- Needed: 3,000 a year, for the rear end of a finned servo motor, IP54.
- Datum: the face on the housing, rearward positive, on the shaft axis; angles anticlockwise from the right, seen from behind.
- Housing: bore 171, sealed with a 2 mm O-ring. Air moving along its fins, outside a 182 circle, should not be dammed.
- Floating bearing 35 x 72 x 17 from -12 to 5, then a wave washer 4 high that pushes with 300 N. Radial load about 0.5 kN.
- Resolver: 52 across, seated at 15, held by three M3 clamps on a 60 circle, at 30° and every 120°.
- Rear cover: bore 120, sealed by an O-ring, four M4 on 140 at 45° and every 90°, on a face at 27.
- A plug of 8 x 7 mm must pass through, 49 mm above the axis.
- Four M6 rods on a 194 circle at 55° and every 90°, with 12 mm washers; 12.6 kN each when hot.
- Room: 240 mm square.

The rods press hard on four bosses while the middle holds a bearing and a resolver in line. I cast the shield in A356 in a permanent mould and turn it from both sides.

Spigot and bearing seat are cut in one chucking. The seat is 72.02, so the outer ring can slide under its spring. Behind it a 44 mm bore leads to the resolver's seat, and a collar 8 high centres the cover and carries its O-ring.

Outside, the shield is an octagon 214 across and 26 thick. Four windows outside the 182 circle let the fins' air through. Corner pockets 17 deep leave 9 mm of floor. Solid corners would freeze last and draw voids. The rod bosses must stay full height, so they are fed by risers.

Each washer presses with 12,600 / 79 = 160 MPa when hot. That is high for this alloy, and settling has to be tested. The plug passes through a 12 mm hole, since its diagonal is 10.6.

The model, in CadQuery:

```python
"""Rear shield. z = 0 is its face on the housing, and Z points to the rear.

Sizes that end in _X are places along the motor, from the face of its front flange; REAR_X is z = 0.
"""

from math import asin, cos, degrees, radians, sin, tan
import cadquery as cq

FRAME = 214  # across both shields
STOCK = 1.5  # on the machined faces of the shields
DRAFT = 1.5
CAST_R = 3
CHAMFER = 0.5
SPIGOT_PLAY = 0.02  # H7/j6; each spigot is turned in one chucking with its bearing seat
TAP_RUN, DRILL_RUN = 2, 4  # pitches by which a thread and its hole pass the screw's tip
PITCH = {3: 0.5, 4: 0.7, 5: 0.8, 6: 1, 8: 1.25, 10: 1.5, 12: 1.75}
CLEARANCE = {3: 3.4, 4: 4.5, 5: 5.5, 6: 6.6}
HOUSING_X = 22
HOUSING_L = 438
REAR_X = HOUSING_X + HOUSING_L
REAR_BORE = 171
ROD_D = 6
ROD_CIRCLE = 194
ROD_ANGLE = 55
FLANGE_D = 250
GROOVE_DEPTH = 1.5
GROOVE_W = 2.7
GROOVE_FROM_FACE = 3
REAR_T, REAR_FLAT = 26, 140
REAR_RIM, REAR_SHELL_D, WINDOW_FROM, WINDOW_TO = 7, 182, -68, 46
SIDE_PANEL, SIDE_PANEL_FROM = (126, 0.4), 11  # length and depth of the step in each side flat
REAR_SPIGOT_L, REAR_ROOM_D, REAR_WALL, REAR_RIB = 10, 158, 8, 12
CORNER_POCKET, CORNER_POCKET_R, CORNER_WEB = ((-74, 64), (-74, 94.5), (-104.5, 64)), 4.5, 9  # cores each corner out from the rear
REAR_BEARING, REAR_BEARING_X, REAR_BOSS_D, REAR_BOSS_X = (35, 72, 17), 448, 87, 446  # 6207
WAVE_FITTED = 4
REAR_BORE_D = 44
PAD_D, PAD_X = 154, REAR_X + REAR_T + 1
COLLAR_D, COLLAR_BORE, COLLAR_H = 120, 112, 8  # centres the cover
ROD_SEAT = (14, 1.2)
SIGNAL_WAY_R = 49
SIGNAL_WAY_D = 12
SIGNAL_WAY_DEPTH = 16
RESOLVER_X = 475
RESOLVER_D = 52
RESOLVER_FLANGE = 14
CLAMP_CIRCLE = 60
CLAMP_T = 3
CLAMP_SCREW = (3, 12)
COVER_FLANGE_T = 5
COVER_CIRCLE = 140
COVER_SCREW = (4, 12)


def polar(r, angle):
    return r * cos(radians(angle)), r * sin(radians(angle))


def circle_of(d, count, start=0):
    return [polar(d / 2, start + 360 * k / count) for k in range(count)]


def lean(height, angle=DRAFT):
    return height * tan(radians(angle))


def depths(screw, grip):
    """Depth of the thread and of the drilled hole for a screw that first passes grip of other pieces."""
    size, length = screw
    return length - grip + TAP_RUN * PITCH[size], length - grip + DRILL_RUN * PITCH[size]


def turned(points):
    """Points (radius, z) revolved about Z; a third number rounds that corner."""
    section = cq.Sketch().polygon([p[:2] for p in [*points, points[0]]])
    for r, z, *radius in points:
        if radius:
            section = section.reset().vertices(cq.selectors.NearestToPointSelector((r, z, 0))).fillet(radius[0])
    return cq.Workplane("XZ").placeSketch(section.reset()).revolve(360, (0, 0, 0), (0, 1, 0))


def ring(bore, d, z0, z1):
    return turned([(bore / 2, z0), (d / 2, z0), (d / 2, z1), (bore / 2, z1)])


def tapped_hole(size, thread, drilled):
    """A blind tapped hole from z = 0 downward: the thread, the core hole and the drill's point."""
    core = (size - PITCH[size]) / 2
    return turned([(0, 0), (size / 2, 0), (size / 2, -thread), (core, -thread), (core, -drilled), (0, -drilled - lean(core, 20))]).val()


ROD_PLACES = circle_of(ROD_CIRCLE, 4, ROD_ANGLE)
SWING = FLANGE_D / 2 + 5


def sector(inner, outer, count, web, corner):
    """One of the pockets with round corners into which webs part a ring."""
    a, b = [180 / count - degrees(asin(web / 2 / r)) for r in (inner, outer)]
    outline = (
        cq.Workplane("XY")
        .moveTo(*polar(inner, -a))
        .lineTo(*polar(outer, -b))
        .threePointArc((outer, 0), polar(outer, b))
        .lineTo(*polar(inner, a))
        .threePointArc((inner, 0), polar(inner, -a))
        .wire()
    )
    return cq.Sketch().face(outline.val()).vertices().fillet(corner).reset()


def pocket(sketch, z, depth, taper, radius):
    """A drafted pocket with a round-edged floor, which runs from z upward, or downward if depth is negative."""
    tool = cq.Workplane("XY", origin=(0, 0, z)).placeSketch(sketch).extrude(depth, taper=taper)
    return tool.faces(">Z" if depth > 0 else "<Z").edges().fillet(radius)


def four_around(tool):
    """The tool at each quarter turn about Z."""
    return cq.Compound.makeCompound([tool.val().rotate((0, 0, 0), (0, 0, 1), 90 * k) for k in range(4)])


REAR_SPIGOT_D = REAR_BORE - SPIGOT_PLAY
REAR_SEAT_D = REAR_BEARING[1] + 0.02  # the outer ring slides
PAD_Z, BOSS_Z, RESOLVER_Z = PAD_X - REAR_X, REAR_BOSS_X - REAR_X, RESOLVER_X - REAR_X
SPRING_X = REAR_BEARING_X + REAR_BEARING[2]
SPRING_SEAT_Z = SPRING_X + WAVE_FITTED - REAR_X
COVER_PLACES, CLAMP_PLACES = circle_of(COVER_CIRCLE, 4, 45), circle_of(CLAMP_CIRCLE, 3, 30)
CLAMP_HEEL = RESOLVER_X + RESOLVER_FLANGE - PAD_X
COVER_SCREW_DEPTHS, CLAMP_SCREW_DEPTHS = depths(COVER_SCREW, COVER_FLANGE_T), depths(CLAMP_SCREW, CLAMP_HEEL + CLAMP_T)


def air_window():
    """Lets the air that passes between the fins through the rear shield."""
    height = FRAME / 2 - REAR_RIM
    return (
        cq.Sketch()
        .push([((WINDOW_FROM + WINDOW_TO) / 2, height / 2)])
        .rect(WINDOW_TO - WINDOW_FROM, height)
        .reset()
        .circle(REAR_SHELL_D / 2, mode="s")
        .vertices()
        .fillet(CAST_R)
        .reset()
    )


def rear_shield_body():
    """The casting's outside, parted at the face toward the housing, with stock on all that is turned."""
    s, half, flat = STOCK, FRAME / 2 + lean(STOCK), REAR_FLAT / 2
    pad, collar, collar_in, seat = PAD_Z + s, COLLAR_D / 2 + s, COLLAR_BORE / 2 - s, RESOLVER_D / 2 - s
    corner = cq.Sketch().polygon([*CORNER_POCKET, CORNER_POCKET[0]]).vertices().fillet(CORNER_POCKET_R).reset()
    hollow = pocket(corner, REAR_T, CORNER_WEB - REAR_T, 2 * DRAFT, CAST_R)
    octagon = (
        cq.Sketch()
        .rect(2 * half, 2 * half)
        .vertices()
        .chamfer(half - flat)
        .reset()
        .vertices()
        .fillet(CAST_R)
        .reset()
    )
    panel_r = FRAME / 2 - lean(SIDE_PANEL_FROM) - SIDE_PANEL[1]
    panel_h = REAR_T - SIDE_PANEL_FROM
    panels = (
        cq.Workplane("XY", origin=(0, 0, REAR_T))
        .pushPoints([(panel_r + 2.5, 0), (-panel_r - 2.5, 0)])
        .rect(5 + 2 * lean(panel_h), SIDE_PANEL[0] + 2 * lean(panel_h))
        .extrude(-panel_h, taper=DRAFT)
    )
    return (
        cq.Workplane("XY", origin=(0, 0, -s))
        .placeSketch(octagon)
        .extrude(REAR_T + s, taper=DRAFT)
        .cut(panels)
        .cut(four_around(hollow))
        .union(turned([(0, REAR_T - 1), (PAD_D / 2 + 3, REAR_T - 1), (PAD_D / 2 + 3, REAR_T), (PAD_D / 2 + 0.5, REAR_T, 2), (PAD_D / 2, pad), (collar + 0.4, pad, s), (collar, pad + COLLAR_H), (collar_in, pad + COLLAR_H),
                       (collar_in - 0.4, pad, s), (0, pad)]))
        .cut(turned([(0, RESOLVER_Z + s), (seat - 0.6, RESOLVER_Z + s, 1), (seat, pad), (0, pad)]))
    )


def rear_shield_casting():
    s, spigot, boss, seat = STOCK, REAR_BORE / 2 + STOCK, REAR_BOSS_D / 2, REAR_BEARING[1] / 2 - STOCK
    room = pocket(sector(boss + 0.5, REAR_ROOM_D / 2 - 0.5, 4, REAR_RIB, 6), -s, REAR_T - REAR_WALL + s, DRAFT, CAST_R)
    window = cq.Workplane("XY", origin=(0, 0, -s)).placeSketch(air_window()).extrude(REAR_T + s, taper=DRAFT)
    return (
        rear_shield_body()
        .union(turned([(REAR_ROOM_D / 2 - 0.4, -s), (REAR_ROOM_D / 2, -REAR_SPIGOT_L - s), (spigot, -REAR_SPIGOT_L - s), (spigot + 0.5, -s, s), (spigot + 3, -s), (spigot + 3, 0), (spigot, 0), (spigot - 2, -s)]))
        .union(turned([(0, -s), (0, BOSS_Z - s), (boss, BOSS_Z - s), (boss + 0.4, -s)]))
        .cut(turned([(0, BOSS_Z - s), (seat, BOSS_Z - s), (seat - 1, SPRING_SEAT_Z - s, CAST_R), (REAR_BORE_D / 2 - s, SPRING_SEAT_Z - s),
                     (REAR_BORE_D / 2 - s - 0.4, RESOLVER_Z + s), (0, RESOLVER_Z + s)]))
        .cut(four_around(room))
        .cut(four_around(window))
    )


def rear_shield_profile():
    """The turned outline: spigot and bearing seat on the inner side, collar and resolver seat on the outer."""
    c, pilot, seat, resolver, collar, top = CHAMFER, REAR_SPIGOT_D / 2, REAR_SEAT_D / 2, (RESOLVER_D + 0.03) / 2, (COLLAR_D - 0.06) / 2, PAD_Z + COLLAR_H
    return [
        # pilot
        (SWING, 0), (pilot, 0), (pilot, 2 - REAR_SPIGOT_L), (pilot - 1, -REAR_SPIGOT_L), (REAR_ROOM_D / 2 - 3, -REAR_SPIGOT_L), (REAR_ROOM_D / 2 - 3, BOSS_Z),
        # bores
        (seat + c, BOSS_Z), (seat, BOSS_Z + 1), (seat, SPRING_SEAT_Z), (REAR_BORE_D / 2, SPRING_SEAT_Z), (REAR_BORE_D / 2, RESOLVER_Z),
        # resolver
        (resolver, RESOLVER_Z), (resolver, PAD_Z - c), (resolver + c, PAD_Z), (COLLAR_BORE / 2, PAD_Z),
        # collar
        (COLLAR_BORE / 2, top), (collar - c, top), (collar, top - 1), (collar, PAD_Z), (SWING, PAD_Z),
    ]


part = (
    rear_shield_casting()
    .intersect(turned(rear_shield_profile()))
    .cut(ring(REAR_BORE - 2 * GROOVE_DEPTH, REAR_BORE, -GROOVE_FROM_FACE - GROOVE_W, -GROOVE_FROM_FACE))
    .cut(ring(COLLAR_D - 2 * GROOVE_DEPTH, COLLAR_D, PAD_Z + GROOVE_FROM_FACE, PAD_Z + GROOVE_FROM_FACE + GROOVE_W))
)

rear_face = cq.Workplane("XY", origin=(0, 0, REAR_T))
pad_face = cq.Workplane("XY", origin=(0, 0, PAD_Z))
cover_hole = tapped_hole(COVER_SCREW[0], *COVER_SCREW_DEPTHS)
clamp_hole = tapped_hole(CLAMP_SCREW[0], *CLAMP_SCREW_DEPTHS)

part = part.copyWorkplane(rear_face).pushPoints(ROD_PLACES).cboreHole(CLEARANCE[ROD_D], *ROD_SEAT)
part = part.copyWorkplane(pad_face).pushPoints([(0, SIGNAL_WAY_R)]).hole(SIGNAL_WAY_D, SIGNAL_WAY_DEPTH)
part = part.copyWorkplane(pad_face).pushPoints(COVER_PLACES).cutEach(lambda loc: cover_hole.moved(loc), True)
part = part.copyWorkplane(pad_face).pushPoints(CLAMP_PLACES).cutEach(lambda loc: clamp_hole.moved(loc), True)

result = part
```
